An upright cylindrical cooler hangs on the end wall of a mill's base by a single bracket.

- Cooler: stainless shell, 114 mm outside and 2 mm wall, with its axis 118 mm from the wall. Filled, with its share of the hoses, it weighs about 25 kg.
- Wall: two M8 threads, one above the other, 37 mm apart, on the cooler's centre line.
- The cooler comes off the wall as a unit, and the fitter needs a spanner on both bolts with it in place.
- The thin shell must not be dented by a load at one point.
- Splashed with water and paint.
- 60 a year.

The load is 245 N at 118 mm, or 29 Nm. Across bolts 37 mm apart that is roughly 780 N, easy for M8. The thin shell is the weaker partner, so I spread the load along two lines.

A channel does this: its web lies on the wall and its two flanges reach out to the shell. It is 80 mm wide, 73 mm high and bent from 5 mm sheet. The flanges are 73 mm deep, so their inner edges just touch the shell. Their outer edges stand 4 mm off it, which leaves a natural groove for the weld.

The channel is open above and below. That gives a spanner the 56 mm between web and shell to reach the bolts, in 9 mm holes.

It is 304, to weld to the shell without rust. Laser cutting and two bends finish it before welding.

CAD program (CadQuery, mm):

```python
"""Cooler bracket. Its web lies on the wall at y = 0; its flanges reach the shell."""

from math import sqrt
import cadquery as cq

COOLER = (-118, -305, 487)
COOLER_D = 114
CHANNEL_W = 80
CHANNEL_T = 5
BRACKET_H = 73
CHANNEL_BOLTS = (18, 55)


def block(width, y0, y1, radius):
    """Upright block from y0 to y1, its two corners at y0 rounded."""
    return (
        cq.Workplane("XY", origin=(0, y0, 0))
        .box(width, y1 - y0, BRACKET_H, centered=(True, False, False))
        .edges("|Z and <Y")
        .fillet(radius)
    )


half = CHANNEL_W / 2
reach = -COOLER[0] - sqrt((COOLER_D / 2) ** 2 - (half - CHANNEL_T) ** 2)
radius = 5  # the inner one

channel = block(CHANNEL_W, 0, reach, radius + CHANNEL_T).cut(
    block(CHANNEL_W - 2 * CHANNEL_T, CHANNEL_T, reach, radius)
)
bolts = (
    cq.Workplane("XZ")
    .pushPoints([(0, z) for z in CHANNEL_BOLTS])
    .circle(9 / 2)
    .extrude(-CHANNEL_T)
)

result = channel.cut(bolts)
```
